Here the folding arm of a spraying drone meets its hinge. Measure x along the arm from the hinge pin, with the latch on -y. The 10 mm pin runs in two flanged bushes, 12 mm outside and 12 mm long with their 1 mm flanges, between clevis lugs 58.1 mm apart. The arm stops open on a clevis face at x = 8, from y = -24 to -41, and folds 128° toward +y.

The arm is a carbon tube of 50 mm, starting at x = 36. Three leads and a hose, 4 to 8 mm thick, leave it past the pin and must bend freely in the fold. A latch pulls 3.2 kN on a 12 mm roller, 12 mm long, on a 6 mm pin at (26, -36.2). Its catch needs a lip at x = 112, 28.5 mm from the axis. The rotor lifts 520 N at x = 787. 2,400 a year, outdoors.

The tube's seat and the hinge have to be true to each other, and most of the piece is round. So I turn and bore it from 7075-T6 bar, then mill the head. The tube is bonded in a 50.2 mm bore, about 71 mm deep, and a 5 mm cross bolt between two flats backs up the glue. The sleeve is 56 mm outside. At its root the rotor bends it with 520 N × 0.751 m = 391 N m, which gives 64 MPa, far below yield.

The head is 56 mm high, so with both bush flanges it fills the clevis to 0.1 mm. A window 34 mm high leaves two lugs of 11 mm, the length of a bush under its flange. The 36 mm bore hollows them to 10 mm at the pin, where the bush stands out inside by up to 1 mm. The head is cut back on the folding side to a 3 mm web, so that the leads aren't pinched. A 12.4 mm slot takes the latch roller. At the mouth, a 61 mm collar makes room for a 57 mm counterbore, whose edge is the catch's lip.

The part in CadQuery (millimetres):

```python
"""Arm socket."""

import math
import cadquery as cq


def sin(degrees):
    return math.sin(math.radians(degrees))


def cos(degrees):
    return math.cos(math.radians(degrees))


TUBE_D = 50
CLEVIS_WALL_H = 32
STOP_X, HEAD_X, HEAD_D, HEAD_H, HEAD_LUG = 8, 36, 88, 56, 15
HEAD_WEB, HEAD_WINDOW = 3, 34  # the head's inner side is cut back, so that the leads bend freely when the arm folds
SLEEVE_D, SLEEVE_END, COLLAR_D, COLLAR_W, SOCKET_BORE = 56, 112, 61, 8, 36
SOCKET_BOLT_X, SOCKET_FLATS = 86, 54
BUSH_D = 12
LATCH_AT = (-22, -34.5)
LATCH_SLOT = 12.4
LATCH_PIN = 6
PIN_PRESS = 0.03
LATCH_REACH = 48
OVER_CENTRE = 2
ROLLER_FLOOR = -29
ROLLER_AT = (LATCH_AT[0] + LATCH_REACH * cos(OVER_CENTRE), LATCH_AT[1] - LATCH_REACH * sin(OVER_CENTRE))
LIP_D = 57
LIP_DEPTH = 4
CLEAR = {3: 3.4, 4: 4.5, 5: 5.5, 6: 6.6, 8: 9}


def block(x0, x1, y0, y1, z0, z1):
    return (
        cq.Workplane("XY", origin=((x0 + x1) / 2, (y0 + y1) / 2, z0))
        .rect(x1 - x0, y1 - y0)
        .extrude(z1 - z0)
    )


def hole(d, at=(0, 0)):
    return cq.Workplane("XY").moveTo(*at).circle(d / 2).extrude(HEAD_D, both=True)


ROLLER_STEP = ROLLER_FLOOR - 1.5


def socket_body():
    return (
        cq.Workplane("XZ")
        .moveTo(-HEAD_LUG, HEAD_D / 2)
        .lineTo(HEAD_X - 1, HEAD_D / 2)
        .lineTo(HEAD_X, HEAD_D / 2 - 1)
        .lineTo(HEAD_X, SLEEVE_D / 2 + 0.4)
        .tangentArcPoint((HEAD_X + 0.4, SLEEVE_D / 2), relative=False)
        .lineTo(SLEEVE_END - COLLAR_W - 6, SLEEVE_D / 2)
        .lineTo(SLEEVE_END - COLLAR_W, COLLAR_D / 2)
        .lineTo(SLEEVE_END - 0.5, COLLAR_D / 2)
        .lineTo(SLEEVE_END, COLLAR_D / 2 - 0.5)
        .lineTo(SLEEVE_END, LIP_D / 2)
        .lineTo(SLEEVE_END - LIP_DEPTH, LIP_D / 2)
        .lineTo(SLEEVE_END - LIP_DEPTH, TUBE_D / 2 + 1)
        .lineTo(SLEEVE_END - LIP_DEPTH - 0.9, TUBE_D / 2 + 0.1)
        .lineTo(HEAD_X, TUBE_D / 2 + 0.1)
        .lineTo(HEAD_X, SOCKET_BORE / 2 + 1)
        .lineTo(HEAD_X - 1, SOCKET_BORE / 2)
        .lineTo(-HEAD_LUG, SOCKET_BORE / 2)
        .close()
        .revolve(360, (0, 0, 0), (1, 0, 0))
    )


def socket_outline():
    lug, wide, web, inner = HEAD_LUG, HEAD_D / 2 + 3, HEAD_X - HEAD_WEB, SLEEVE_D / 2 + 0.5
    return (
        cq.Workplane("XY")
        .moveTo(0, -lug)
        .lineTo(STOP_X - 5.5, -lug)
        .tangentArcPoint((STOP_X, -lug - 5.5), relative=False)
        .lineTo(STOP_X, -wide)
        .lineTo(SLEEVE_END, -wide)
        .lineTo(SLEEVE_END, wide)
        .lineTo(HEAD_X + 20, wide)
        .lineTo(HEAD_X + 20, inner)
        .lineTo(web + 2, inner)
        .tangentArcPoint((web, inner - 2), relative=False)
        .lineTo(web, lug + 5.5)
        .tangentArcPoint((web - 5.5, lug), relative=False)
        .lineTo(0, lug)
        .threePointArc((-lug, 0), (0, -lug))
        .close()
    )


def socket_window():
    """Between the lugs, for the leads."""
    return (
        block(-2 * HEAD_LUG, HEAD_X - HEAD_WEB, 0, HEAD_D, -HEAD_WINDOW / 2, HEAD_WINDOW / 2)
        .edges("|Y")
        .fillet(5.5)
    )


socket = (
    socket_body()
    .intersect(socket_outline().extrude(HEAD_D, both=True))
    .cut(socket_window())
    .cut(block(0, HEAD_X + 1, -HEAD_D, ROLLER_FLOOR, -LATCH_SLOT / 2, LATCH_SLOT / 2))
)
for side in (-1, 1):
    socket = (
        socket
        .cut(block(-HEAD_LUG - 1, HEAD_X + 1, -HEAD_D, HEAD_D, side * HEAD_H / 2, side * HEAD_D))
        .cut(block(0, HEAD_X + 1, -HEAD_D, ROLLER_STEP, side * CLEVIS_WALL_H / 2, side * HEAD_D))
        .cut(block(SOCKET_BOLT_X - 6, SOCKET_BOLT_X + 6, -20, 20, side * SOCKET_FLATS / 2, side * HEAD_D))
    )

socket = socket.cut(hole(BUSH_D))
for side in (-1, 1):
    lead_in = cq.Solid.makeCone(
        (BUSH_D + 1) / 2, BUSH_D / 2, 0.5, cq.Vector(0, 0, side * HEAD_H / 2), cq.Vector(0, 0, -side)
    )
    socket = socket.cut(cq.Workplane(obj=lead_in))
socket = socket.cut(hole(LATCH_PIN - PIN_PRESS, ROLLER_AT)).cut(hole(CLEAR[5], (SOCKET_BOLT_X, 0)))

result = socket
```
